- The lid of a robot's elbow housing, over a motor and its belt. One per arm, 400 arms a year.
- Datum: elbow axis at the origin, x forward along the forearm, y up, z across.
- The housing's rim is flat at y = 48, from about x = −52 to 118, and about 83 wide at the back and 88 at the front. The seal on it is 1.35 thick when squeezed.
- At x = 118 the housing's nose rises as an arch. The lid must seal against it too, across another 1.35.
- M3 threads in the rim: x = −25, z = ±34; x = 42, z = ±35.5; x = 106, z = ±37.
- Underneath: a motor 40 square, up to y = 73, from x = −2 to 77. Its mounting plate reaches z = ±33 up to y = 62.5.
- The elbow turns between cheeks whose inner faces are at z = ±45.
- Workshop dust and coolant splash.

The lid has to seal on two faces at right angles, the flat rim and the arch at the nose. It therefore carries on the housing's own outline and stops at x = 116.65, one squeezed seal short of the nose. Near the elbow axis its sides are at ±42 mm, 3 mm inside the cheeks.

It is moulded in ABS with 2.5 mm walls and opens upward, so the six screw wells are formed by plain pins and need no drilling. Each well is 6.6 mm wide at its floor. Below it a 5.4 mm foot goes through the seal and stands on the metal. The feet set the squeeze on the rim, provided that the screws are tightened to no more than 0.2 N m. A foot has 12.7 mm² of ABS round its hole, which yields at 40 MPa: about 500 N, or 0.3 N m on an M3 screw. Against the nose the feet set nothing. The lid can shift about 0.2 mm each way in its screw holes, so it is pushed forward while the screws are tightened. Inside, the plastic round each well runs out to the side wall, which stiffens it.

The roof is 80 mm above the axis at the back and clears the motor. Two oval bosses bring the top to 83 mm.

The model, in FreeCAD:

```python
"""Elbow cover."""

import math
import FreeCAD as App
import Part
from FreeCAD import Vector

LEFT, RIGHT = -1, 1
DRAFT = math.tan(math.radians(1.5))
GASKET_GAP = 1.35
CLEAR = {3: 3.4, 4: 4.5, 5: 5.5, 6: 6.6, 10: 11}
COVER_SCREW = 3
ELBOW_ROWS = [(-60, -52, 80, -42, 42, 4.6, 0), (20, -52, 80, -42, 42, 4.6, 0), (76, -38, 79, -42.5, 42.5, 3.8, 0),
              (122, -30, 73, -48, 48, 2.5, 0), (156, -28, 68, -48, 48, 2, 0)]
ELBOW_END = 58
ELBOW_RIM = 48
ELBOW_COVER_TO = 118
ELBOW_SCREW_SPOTS = [(-25, 34), (42, 35.5), (106, 37)]
ELBOW_OVAL, ELBOW_OVAL_X, ELBOW_OVAL_TOP, OVAL_HOLES = (28, 17), (13, 63), 83, 13
WELL, WELL_FLOOR, SMALL_WALL = 6.6, 3, 2.5  # a screw well's width at its floor, the floor's thickness, and the lid's wall
WELL_FOOT = 5.4  # stands through the gasket on the casting, and so sets the squeeze


def spline(points, first, last):
    """A smooth cubic through points at parameters 0, 1, 2..., with the first and last derivatives given."""
    parts, shares = [first], [0]
    for a, b in zip(points, points[2:]):
        shares.append(1 / (4 - shares[-1]))
        parts.append(((b - a) * 3 - parts[-1]) * shares[-1])
    slopes = [last]
    for part, share in zip(reversed(parts), reversed(shares)):
        slopes.append(part - slopes[-1] * share)
    slopes.reverse()
    after = [p + m * (1 / 3) for p, m in zip(points, slopes)]
    before = [p - m * (1 / 3) for p, m in zip(points, slopes)]
    inner = [b * 2 - a for a, b in zip(after, before[1:-1])]
    poles = [points[0], after[0], *inner, before[-1], points[-1]]
    knots = [float(k) for k in range(len(points))]
    curve = Part.BSplineCurve()
    curve.buildFromPolesMultsKnots(poles, [4] + [1] * (len(points) - 2) + [4], knots, False, 3)
    return curve.toShape()


def section(x, y0, y1, z0, z1, n, mid, slope):
    """The outline across X at x: y0 to y1 high at z = mid, z0 to z1 wide. n: 2 an ellipse, 3 full, 6 nearly square."""
    y, half, edges = (y0 + y1) / 2, (y1 - y0) / 2, []
    for high in (z1 - mid, z0 - mid):
        lean = min(slope * abs(high), 0.6 * half)
        turns = [k * math.pi / 400 for k in range(401)]
        rise = [abs(math.sin(t)) ** (2 / n) if 0 < k < 400 else 0 for k, t in enumerate(turns)]
        fine = [Vector(x, y + (half - lean * r) * math.copysign(abs(math.cos(t)) ** (2 / n), math.cos(t)), mid + high * r)
                for t, r in zip(turns, rise)]
        run = [0]
        for a, b in zip(fine, fine[1:]):
            run.append(run[-1] + (b - a).Length)
        points = [fine[0]]
        for k in range(1, 12):
            s = run[-1] * k / 12
            i = max(j for j, length in enumerate(run) if length <= s)
            points.append(fine[i] + (fine[i + 1] - fine[i]) * ((s - run[i]) / (run[i + 1] - run[i])))
        points.append(fine[-1])
        first, last = [Vector(0, -lean, way * high).normalize() * (run[-1] / 12) for way in (1, -1)]
        edges.append(spline(points, first, last))
    return Part.Wire(edges)


def rounded(row, depth):
    """Rows that close an end over depth, like a barrel about Z."""
    x, y0, y1, z0, z1, n, mid = row
    y, out = (y0 + y1) / 2, []
    for f in (0.12, 0.2, 0.3, 0.4, 0.5, 0.6, 0.7, 0.8, 0.87, 0.93, 0.97, 0.99, 1):
        fz = 1 - (1 - f) ** 4 * 0.4
        out.append((x + depth * (1 - math.sqrt(1 - f * f)), y + (y0 - y) * f, y + (y1 - y) * f,
                    mid + (z0 - mid) * fz, mid + (z1 - mid) * fz, n, mid))
    return out


def even(rows):
    """Rows at even steps, on curves that pass through the given ones and never overshoot them."""
    steps = [math.hypot(b[0] - a[0], max(abs(v - u) for u, v in zip(a[1:5], b[1:5]))) for a, b in zip(rows, rows[1:])]
    rates = [[(v - u) / h for u, v in zip(a, b)] for a, b, h in zip(rows, rows[1:], steps)]
    slopes = [rates[0], *([2 * p * q / (p + q) if p * q > 0 else 0 for p, q in zip(a, b)] for a, b in zip(rates, rates[1:])), rates[-1]]
    out, count = [], min(max(round(sum(steps) / 9), 16), 32) if sum(steps) > 150 else round(sum(steps) / 4) + 3
    for i in range(count):
        s, k = i * sum(steps) / (count - 1), 0
        while k < len(steps) - 1 and s > steps[k]:
            s, k = s - steps[k], k + 1
        t, h = s / steps[k], steps[k]
        out.append([(1 + 2 * t) * (1 - t) ** 2 * a + t * (1 - t) ** 2 * h * p + t * t * (3 - 2 * t) * b + t * t * (t - 1) * h * q
                    for a, b, p, q in zip(rows[k], rows[k + 1], slopes[k], slopes[k + 1])])
    return out


def body(rows, wall, start):
    """A smooth solid along X through rows (x, y0, y1, z0, z1, n, mid). With wall: the room inside it."""
    if wall:
        near = [(rows[max(k - 1, 0)], rows[min(k + 1, len(rows) - 1)]) for k in range(len(rows))]
        rows = [(r[0], *(r[i] + wall * math.hypot(1, (b[i] - a[i]) / (b[0] - a[0])) * (1 if i % 2 else -1) for i in range(1, 5)), *r[5:])
                for r, (a, b) in zip(rows, near)]
    first, *rest = rows
    rows = rounded((first[0] + wall, *first[1:]), start - wall) + rest
    widest = max(r[2] - r[1] for r in rows)  # a round end leans more, to keep its draft
    sections = [section(*r, DRAFT * max(1, 0.7 * widest / (r[2] - r[1]))) for r in even(rows)]
    return Part.makeLoft(sections, True, False, False, 8)


def rim(place, reach, r, y):
    """The outline at height y round two circles of radius r, at place and at reach along Z from it."""
    x, a, b = place.x, min(place.z, place.z + reach), max(place.z, place.z + reach)
    return Part.Wire([
        Part.LineSegment(Vector(x + r, y, a), Vector(x + r, y, b)).toShape(),
        Part.Arc(Vector(x + r, y, b), Vector(x, y, b + r), Vector(x - r, y, b)).toShape(),
        Part.LineSegment(Vector(x - r, y, b), Vector(x - r, y, a)).toShape(),
        Part.Arc(Vector(x - r, y, a), Vector(x, y, a - r), Vector(x + r, y, a)).toShape(),
    ])


def rod(place, d, y0, y1, d1):
    """A cone along Y, from y0 to y1 above a place."""
    return Part.makeCone(d / 2, d1 / 2, abs(y1 - y0), place + Vector(0, y0, 0), Vector(0, 1 if y1 > y0 else -1, 0))


def boss(place, d, y0, y1):
    """A round boss that narrows from y0 to y1."""
    return rod(place, d, y0, y1, d - 2 * DRAFT * abs(y1 - y0))


ELBOW_SCREWS = [Vector(x, ELBOW_RIM, side * z) for x, z in ELBOW_SCREW_SPOTS for side in (LEFT, RIGHT)]
ELBOW_COVER_Y = ELBOW_RIM + GASKET_GAP


def well_feet(seats):
    return [boss(place, WELL_FOOT + 2 * DRAFT * (GASKET_GAP + 1), GASKET_GAP + 1, 0) for place in seats]


def well_holes(seats):
    """Through the foot and floor of each screw well."""
    return [boss(place, CLEAR[COVER_SCREW] + 0.2, 0, GASKET_GAP + WELL_FLOOR) for place in seats]


def wells(seats, wall=0.0):
    """The rooms of the screw heads; with wall, the plastic round them, out to the side of the cover."""
    low, out = GASKET_GAP + (-1 if wall else WELL_FLOOR), []
    for place in seats:
        r = WELL / 2 + wall
        if wall:
            reach = math.copysign(9, place.z)
            out.append(Part.makeLoft([rim(place, reach, r, place.y + low), rim(place, reach, r + 0.5, place.y + 40)], True, True))
        else:
            out.append(rod(place, 2 * r, low, 40, 2 * r + 1))
    return out


def ellipse(place, size, y0, y1, inset, lean):
    """An oval boss along Y, long along Z, that narrows from y0 to y1."""
    outlines = []
    for y, by in ((y0, inset + lean * (y0 - y1)), (y1, inset)):
        centre = place + Vector(0, y, 0)
        oval = Part.Ellipse(centre - Vector(0, 0, size[0] / 2 - by), centre - Vector(size[1] / 2 - by, 0, 0), centre)
        outlines.append(Part.Wire([oval.toShape()]))
    return Part.makeLoft(outlines, True, True)


def elbow_cover_shape(wall):
    to = ELBOW_COVER_TO + (5 if wall else -GASKET_GAP)
    low = ELBOW_COVER_Y - bool(wall)
    shape = body(ELBOW_ROWS, wall, ELBOW_END)
    shape = shape.common(Part.makeBox(to + 80, 100 - low, 120, Vector(-80, low, -60)))
    for x in ELBOW_OVAL_X:
        shape = shape.fuse(ellipse(Vector(x, ELBOW_OVAL_TOP, 0), ELBOW_OVAL, -8 - wall, -wall, wall, 0.1))
    return shape.cut(wells(ELBOW_SCREWS, 1.8 if wall else 0)).removeSplitter()


cover = elbow_cover_shape(0).cut(elbow_cover_shape(SMALL_WALL))
cover = cover.cut([rod(Vector(x, ELBOW_OVAL_TOP, way * OVAL_HOLES / 2), 3, 0, -1.2, 2.7) for x in ELBOW_OVAL_X for way in (-1, 1)])
cover = cover.fuse(well_feet(ELBOW_SCREWS))
cover = cover.cut(well_holes(ELBOW_SCREWS))

result = cover.removeSplitter()
Part.show(result)
```
